Cupboard doors on a dresser hang between posts that are wider than the side panels behind them. The hinge plates need something solid to sit on, level with the post's edge.

Datum: the post's rear face, its inner edge, the hinge's mid-height; distances run to the rear, toward the side panel, and up or down.

- The side panel's face is 47 from the post's edge. The panel is 18 thick, and a 4 mm screw, 60 long, may enter it 30 to the rear at mid-height.
- The hinge plate is 46 high and lies 14 to 52 to the rear. Its two 3.5 × 30 screws stand 33 to the rear, 16 above and below the middle, and lose 5 in the plate.
- Each of them may be pulled with 210 N.
- A shelf must pass between two of these parts: 60 high and 80 deep at most.
- At the upper hinges of the lower doors, a rail runs along the post's rear face, with its underside 28 above the middle.
- 4000 a year.

At 4000 a year this should be nothing more than a sawn length with three holes. It is planed pine, 47 thick, so it fills the space from side panel to post edge and can be glued to both.

I make it 60 deep and 54 high. That supports the whole hinge plate with 8 to spare behind it and 4 above and below, and stays inside the room left for the shelf. Its top is 27 above the middle, which leaves 1 below the rail.

The plate's screws stand 25 in the wood, in pilots 26 deep. I estimate that such a screw holds about 800 N in pine, nearly four times the 210 N.

One countersunk hole goes right through. Its 60 mm screw reaches 13 into the 18 mm side, clamps the block while the glue sets, and stays as a second hold. The head is sunk, because the hinge plate lies over it. Grey lacquer hides the block in the cupboard.

CAD program (CadQuery, mm):

```python
"""Hinge block."""

import cadquery as cq

T = 18  # boards and fronts
FRAME_W = 65  # posts, rails and stiles
POST_T = 22
ARM_X = 37
ARM_SY = 32
ARM_PLATE = 5
BLOCK_W = FRAME_W - T
BLOCK_D = 60
BLOCK_H = 54
SCREWS = {"Block screw": ("WOOD", 4, 60), "Hinge screw": ("WOOD", 3.5, 30)}
PILOT = {3: 2, 3.5: 2.3, 4: 2.8, 4.2: 2.8}
LEFT, RIGHT = HANDS = -1, 1


def pilots(body, points, screw, through):
    """Pilot holes for a screw whose head stands so far above the face."""
    _, d, length = SCREWS[screw]
    return body.pushPoints(points).hole(PILOT[d], round(length - through + 1))


def countersinks(body, points, screw):
    d = SCREWS[screw][1]
    return body.pushPoints(points).cskHole(d + 0.5, 2 * d, 90)


block = (
    cq.Workplane("XY")
    .box(BLOCK_W, BLOCK_D, BLOCK_H, centered=(False, False, True))
    .translate((-BLOCK_W, 0, 0))
    .copyWorkplane(cq.Workplane("YZ"))
)
block = countersinks(block, [(BLOCK_D / 2, 0)], "Block screw")
block = pilots(block, [(ARM_X + T - POST_T, s * ARM_SY / 2) for s in HANDS], "Hinge screw", ARM_PLATE)

result = block
```
